- Two of these together close one end of a round oven at 45 °C, in a room at 15 °C.
- Datum: the oven's axis.
- A 12.7 mm metal tube, already welded in place, leaves the oven along the axis. The pieces must come off again for service without disturbing it.
- They fit in the end of an insulating sleeve of 68.6 mm bore.
- Two bundles of thin leads, each about 2.5 mm thick, leave the oven's cap on one side, 18.5 and 26 mm from the axis. They have plugs on their ends and must pass out here, and be able to lie flat toward the rim while a collar is pushed against this face.
- At most 8 mm along the axis.
- The whole end may lose 1 W. No load.
- 2,000 pieces a year.

A closed disc could slide along the tube, but its bore would not pass the plugs on the leads. So the disc is split across its middle and each half goes on from the side.

The leads leave at the split. Each half has a recess 2.25 mm deep in its straight edge, from about 16 mm off the axis out to the rim. Two halves make a slot 4.5 mm wide, long enough for the bundles to lie one behind the other and flat when the collar comes up. The second half is the same piece turned over, so one steel-rule die cuts both.

The bore is 12.3 mm, 0.4 mm under the tube, so the foam closes round it. The outer radius of 34.3 mm matches the sleeve. The foam is 5 mm thick: 0.0037 m² x 0.04 / 0.005 x 30 K = 0.9 W, within the limit even without counting the air film.

The part in CadQuery (millimetres):

```python
"""Foam half pad. Two of these close the oven round the tube; the leads lie in the slot between them while the guide collar is pushed up."""

import cadquery as cq

SHELL_D = 68
HEATER_T = 0.3
FOAM_T = 5
FOAM_BORE = 12.3
WIRE_R = 18.5
WIRE_SLOT = 4.5
FOAM_ID = SHELL_D + 2 * HEATER_T


def annulus(outer, inner, height):
    return cq.Workplane("XY").circle(outer / 2).circle(inner / 2).extrude(height)


def make_foam_pad():
    return annulus(FOAM_ID, FOAM_BORE, FOAM_T)


wire_slot = (
    cq.Workplane("XY", origin=(WIRE_R, 0, 0))
    .circle(WIRE_SLOT / 2)
    .extrude(FOAM_T)
    .union(
        cq.Workplane("XY", origin=(WIRE_R, 0, 0))
        .box(FOAM_ID / 2, WIRE_SLOT, FOAM_T, centered=(False, True, False))
    )
)

half = cq.Workplane("XY").box(2 * FOAM_ID, FOAM_ID, FOAM_T, centered=(True, False, False))

pad = make_foam_pad().cut(wire_slot).intersect(half)

result = pad
```
